Design the rotor of a turbomolecular pump with a drag stage: 24,000 rpm, 300 a year, for nitrogen, air and argon. Heights are from its seat on the steel shaft.

- Shaft head: 48 mm across, with a rim 5 mm high and 41.96 mm inside; six M5 threads on a 32 mm circle.
- Wall round the blades: 182 mm inside, with a ceiling at 85.5 mm.
- Stator discs, in halves: at 44 to 50 and 30 to 36 mm, with 104.4 mm bores; at 19.3 to 23.9, 8.8 to 13.4 and -1.7 to 2.9 mm, with 112.4 mm bores.
- Grooved drag sleeve: 160.7 mm inside, from -10.5 to -131 mm. The floor is at -135 mm.
- Fixed column inside: 126 mm across up to -119 mm, 92 mm up to -25 mm, 80 mm up to -9 mm.

The rotor may run 85 K hotter than the sleeve. It is balanced in place, and comes off when bearings are changed.

The stator discs come in halves, so the rotor can be one piece. I turn it from a 7075 billet and mill the blades on five axes.

The blades are 180.6 mm across, 0.7 mm from the wall, and their tips run at 227 m/s. Six broad blades, 33 mm high, take the gas in. A row of 32 follows, then four flat, close rows of 36 for compression.

Below is a plain skirt, 160 mm across with a 5 mm wall. Its hoop stress is 2,810 x 195² = 107 MPa, well within 7075-T6. It runs 0.35 mm from the sleeve: spinning takes about 0.11 mm, and 85 K takes 80 x 23.5e-6 x 85 = 0.16 mm.

The 42 mm pilot sits inside the shaft's steel rim, so heat tightens it. A screw in the central M8 thread pushes the rotor off again.

A conical hollow takes about 0.65 kg out of the hub. Twelve threaded holes in the top face take balancing screws.

The model, in CadQuery:

```python
"""Rotor. Turns clockwise, seen from the inlet."""

import cadquery as cq


class Bolts:
    def __init__(self, size, length, count, radius, start):
        self.size, self.length, self.count, self.radius, self.start = size, length, count, radius, start


class Row:
    def __init__(self, hub, height, gap, count, sweep, root, tip):  # gap: to the next row; root, tip: blade widths
        self.hub, self.height, self.gap, self.count = hub, height, gap, count
        self.sweep, self.root, self.tip = sweep, root, tip


PITCH = {3: 0.5, 4: 0.7, 5: 0.8, 6: 1, 8: 1.25, 10: 1.5}
EDGE = 0.5
TIP_R, ROTOR_TOP, HUB_T, HOLLOW_R, HOLLOW_FLOOR_R, BELL_R, BELL_H = 90.3, 84, 14, 40, 24, 43, 19
SKIRT_R, SKIRT_IN, SKIRT_ROOT, SKIRT_END = 80, 75, -26, -132
ROWS = [Row(51, 33, 8, 6, 30, 12, 2), Row(51, 6, 8, 32, 6, 2.2, 1.4),  # steep rows for speed, flat ones for compression
        *[Row(55, 4, 6.5, 36, 8, 2.8, 2.4)] * 3, Row(55, 4, 4, 36, 8, 2.8, 2.4)]
*ROW_TOPS, SKIRT_TOP = [ROTOR_TOP - sum(row.height + row.gap for row in ROWS[:i]) for i in range(len(ROWS) + 1)]
PILOT_R = 21
PILOT_L = 5
PILOT_ROOM = 32
BALANCE_HOLES = Bolts(4, 8, 6, 46, 0), Bolts(3, 8, 6, 46, 30)
ROTOR_JACK = Bolts(8, HUB_T, 1, 0, 0)
ROTOR_BOLTS = Bolts(5, 20, 6, 16, 0)
CLEAR = {3: 3.4, 4: 4.5, 5: 5.5, 6: 6.6, 8: 9}


def corner(r, z):
    return cq.selectors.NearestToPointSelector((r, z, 0))


def drills(z, bolts, diameter, depth):
    """Round cutters for a circle of bolts, down from z."""
    return (
        cq.Workplane(origin=(0, 0, z))
        .polarArray(bolts.radius, bolts.start, 360, bolts.count)
        .circle(diameter / 2)
        .extrude(-depth)
    )


def tap(body, z, bolts):
    """Blind threads, drilled three pitches deeper."""
    pitch = PITCH[bolts.size]
    return (
        body
        .cut(drills(z, bolts, bolts.size, bolts.length))
        .cut(drills(z, bolts, round(bolts.size - pitch, 1), bolts.length + 3 * pitch))
    )


def blade(inner, outer, root, tip, height, sweep):
    """A blade that hangs from z = 0 and winds through sweep degrees, so it is steepest at its root."""
    return (
        cq.Workplane()
        .polyline([(inner, -root / 2), (outer, -tip / 2), (outer, tip / 2), (inner, root / 2)])
        .close()
        .twistExtrude(-height, -sweep)
        .val()
    )


def make_rotor_hub():
    steps = [(row.hub, ROW_TOPS[2]) for row in ROWS[1:3]]
    points = [
        (HOLLOW_R, ROTOR_TOP), (ROWS[0].hub, ROTOR_TOP), *steps, (ROWS[-1].hub, SKIRT_TOP), (SKIRT_R, SKIRT_TOP),
        (SKIRT_R, SKIRT_END), (SKIRT_IN, SKIRT_END), (SKIRT_IN, SKIRT_ROOT), (BELL_R, -BELL_H), (BELL_R, 0),
        (PILOT_ROOM, 0), (PILOT_ROOM, PILOT_L + EDGE), (PILOT_R, PILOT_L + EDGE), (PILOT_R, 0),
        (0, 0), (0, HUB_T), (HOLLOW_FLOOR_R, HUB_T),
    ]
    section = (
        cq.Sketch()
        .polygon([*points, points[0]])
        .vertices(corner(SKIRT_R, SKIRT_END)).chamfer(EDGE).reset()
        .vertices(corner(SKIRT_IN, SKIRT_END)).chamfer(EDGE).reset()
        .vertices(corner(SKIRT_IN, SKIRT_ROOT)).fillet(8).reset()
        .vertices(corner(BELL_R, -BELL_H)).fillet(5).reset()
        .vertices(corner(BELL_R, 0)).fillet(6).reset()
        .vertices(corner(PILOT_R, 0)).chamfer(EDGE).reset()
    )
    return cq.Workplane("XZ").placeSketch(section).revolve(360, (0, 0, 0), (0, 1, 0))


rotor = (
    make_rotor_hub()
    .cut(drills(HUB_T, ROTOR_BOLTS, CLEAR[ROTOR_BOLTS.size], HUB_T))
    .cut(drills(HUB_T, ROTOR_JACK, ROTOR_JACK.size, HUB_T))  # a screw in this thread jacks it off the shaft
)
for holes in BALANCE_HOLES:
    rotor = tap(rotor, ROTOR_TOP, holes)
for row, z in zip(ROWS, ROW_TOPS):
    one = blade(row.hub - 1, TIP_R, row.root, row.tip, row.height, row.sweep)
    blades = (
        cq.Workplane(origin=(0, 0, z))
        .polarArray(0, 0, 360, row.count)
        .eachpoint(lambda place: one.moved(place), True)
    )
    rotor = rotor.union(blades)

result = rotor
```
